- Lines the hole through which a hydraulic rod pushes the swinging blade of a bone cutter.
- Blade: hardened stainless, 14.5 mm thick, with a 30.0 mm hole.
- Pin: hardened and ground, 24.96 mm, held in a clevis whose cheeks stand 16 mm apart astride the blade. Grease comes out of the pin at mid-length, daily.
- Motion: the blade turns about 45° on the pin and back at each cut.
- Load: 34 kN radially when the blade stalls.
- Surroundings: 82 °C water, fat and bone dust.
- It wears, and must be replaceable without a new blade.
- 150 a year, plus spares.

Slow swinging under high pressure, with grease, suits phosphor bronze on a hardened pin. The bush is turned from hard-drawn bar, with bore and outside in one chucking so that they run true.

It is 14.4 mm long, just under the blade's thickness, so it can't rub on the clevis. Less the bore's chamfers, 13.8 mm bears: 34,000 / (25 × 13.8) = 99 MPa in a stall. That is high, and is why the bush is a separate wear part.

The outside is 30.06 mm, a press fit of 0.06 mm in the blade. Pressing closes the bore by about as much, so it is turned to 25.06 mm and ends at 25.0, with 0.04 mm of play on the pin. One end tapers to 29.4 mm over its last millimetre to start the press straight.

The part in CadQuery (millimetres):

```python
"""Drive bush."""

import cadquery as cq

DRIVE_D = 25
TIGHT = 0.06
DRIVE_BUSH = (DRIVE_D, 30, 14.4)

bore, seat, length = DRIVE_BUSH
bore_r = (bore + TIGHT) / 2
seat_r = (seat + TIGHT) / 2

result = (
    cq.Workplane("XZ")
    .polyline([
        (seat_r, 0),
        (seat_r, length - 1),
        ((seat - 0.6) / 2, length),
        (bore_r + 0.3, length),
        (bore_r, length - 0.3),
        (bore_r, 0.3),
        (bore_r + 0.3, 0),
    ])
    .close()
    .revolve(360, (0, 0, 0), (0, 1, 0))
)
```
